A sliding bolt locks a tool's spigot into the ring of a robot tool changer; 1,000 are needed yearly, each for 5,000 changes. Heights are from the ring's axis, which the bolt crosses. It runs greased in anodised aluminium, in a 14 mm bore from 15.75 to 29 and an 11 mm bore from −17 to −31.5. The spigot is 31.5 mm outside and 18.5 mm inside; each wall has a seat tapering 1 in 10 toward the tail, with an 11.5 mm slot through which the bolt must let it go after rising 12 mm. A hand lever's crank drives it through a 4 mm thick link and a 3.01 mm pressed pin at 20.1, parallel to the ring's axis, with up to 2.7 kN. Raised, its head stands between the two cheeks of the lever's holder, 13.1 mm apart above 33.2, and under the lever's hub at 35.5. An M3 screw at 20.8, parallel to the pin and from the robot's side, its tip 5.6 mm from the bolt's axis, must stop it turning. The spigot pulls with up to 5.5 kN.

Two lands of 13.95 mm lock the spigot's two walls. Between and below them, a neck and a tail of 10.95 mm pass the 11.5 mm slots with 0.27 mm on each side. The neck runs from −5.4 to 3.2, so a 12 mm rise puts it in the upper wall and the tail's start clear of the lower one.

If all 5.5 kN acted at mid-span, 35 mm between supports, the neck would see 5,500 × 35/4/129 = 373 MPa. Strength is easy; wear at the tapers decides for 420 stainless, turned, hardened through and ground.

Each taper is 9 mm long and matches its seat. The link's slot is 4.5 mm wide and starts at 16.3, just inside the ring's wall, so the prongs are loaded close to their root. A groove 3.6 mm wide and 1.7 mm deep takes the screw's tip without touching its end.

The model, in CadQuery:

```python
"""Cross bolt."""

import math
import cadquery as cq


def polar(radius, degrees):
    return radius * math.cos(math.radians(degrees)), radius * math.sin(math.radians(degrees))


BORE_D = 31.5
PIVOT = (0, 39.5)
CRANK, OVER_CENTRE, LINK_L = 6.4, 3, 13  # shut, the crank stands 3 degrees past dead centre
OPEN_ANGLE = 145
PIN_D = 3
RUN_PLAY = 0.05


def crank_pin(lever_angle):
    x, y = polar(CRANK, lever_angle - OVER_CENTRE - 90)
    return PIVOT[0] + x, PIVOT[1] + y


def bolt_pin_y(lever_angle):
    x, y = crank_pin(lever_angle)
    return y - math.sqrt(LINK_L**2 - x**2)


BOLT_PIN_Y = bolt_pin_y(0)
STROKE = bolt_pin_y(OPEN_ANGLE) - BOLT_PIN_Y
SPIGOT_HOLLOW_D, SPIGOT_SLOT_W = 18.5, 11.5
LAND_D, NECK_D = 14, 11
TAPER, TAPER_L = 1 / 10, 9  # on the diameter; it locks itself
UPPER_TAPER_TOP = round(math.sqrt(BORE_D**2 - SPIGOT_SLOT_W**2) / 2, 1)
LOWER_TAPER_TOP = -round(math.sqrt(SPIGOT_HOLLOW_D**2 - SPIGOT_SLOT_W**2) / 2, 1)
CONE_D, CONE_STEP, SHOULDER_L = 12.2, 0.3, 1
NECK_TOP, NECK_BOTTOM = 3.2, -5.4
BOLT_END, BOLT_CHAMFER, TAIL_TOP = -31, 0.5, LOWER_TAPER_TOP - TAPER_L - CONE_STEP
JOURNAL_TOP, BOLT_TOP, BOLT_HEAD_D, BOLT_HEAD_CHAMFER = 20, 23.2, 12.4, 0.8  # the head rises between the holder's cheeks
SLOT_W = 4.5  # for the link
BOLT_SLOT_Y, BOLT_SLOT_ROOT_R = 16.3, 1  # the fork's root lies inside the ring's wall
GUIDE_Y = 20.8
GROOVE_W = 3.6
GROOVE_DEPTH = 1.7
GROOVE_OVERRUN = 0.5  # the guide screw keeps the bolt in, but takes none of the link's force
GROOVE_END = round(GUIDE_Y - STROKE - GROOVE_OVERRUN, 1)


def bolt_profile():
    """Radius and height of the bolt's corners, from its tail to its head."""
    land, neck, head = (LAND_D - RUN_PLAY) / 2, (NECK_D - RUN_PLAY) / 2, BOLT_HEAD_D / 2
    small = land - TAPER * TAPER_L / 2
    return [
        (neck - BOLT_CHAMFER, BOLT_END), (neck, BOLT_END + BOLT_CHAMFER), (neck, TAIL_TOP),
        (small, LOWER_TAPER_TOP - TAPER_L), (land, LOWER_TAPER_TOP), (land, NECK_BOTTOM - SHOULDER_L),
        (neck, NECK_BOTTOM), (neck, NECK_TOP), (CONE_D / 2, NECK_TOP + CONE_STEP),
        (small, UPPER_TAPER_TOP - TAPER_L), (land, UPPER_TAPER_TOP), (land, JOURNAL_TOP),
        (head, JOURNAL_TOP + land - head), (head, BOLT_TOP - BOLT_HEAD_CHAMFER), (head - BOLT_HEAD_CHAMFER, BOLT_TOP),
    ]


bolt = (
    cq.Workplane("XZ")
    .polyline([(0, BOLT_END), *bolt_profile(), (0, BOLT_TOP)])
    .close()
    .revolve(360, (0, 0, 0), (0, 1, 0))
)

link_slot = (
    cq.Workplane("XY")
    .box(2 * LAND_D, SLOT_W, LAND_D, centered=(True, True, False))
    .edges("|X")
    .fillet(BOLT_SLOT_ROOT_R)
    .translate((0, 0, BOLT_SLOT_Y))
)
pin_hole = cq.Workplane("XZ").center(0, BOLT_PIN_Y).circle(PIN_D / 2).extrude(LAND_D, both=True)

# Groove for the guide screw, on the robot's side (+Y)
groove = (
    cq.Workplane("XZ")
    .workplane(offset=GROOVE_DEPTH - LAND_D / 2)
    .center(0, BOLT_TOP)
    .slot2D(2 * (BOLT_TOP - GROOVE_END) + GROOVE_W, GROOVE_W, 90)
    .extrude(-GROOVE_DEPTH)
)

result = bolt.cut(link_slot).cut(pin_hole).cut(groove)
```
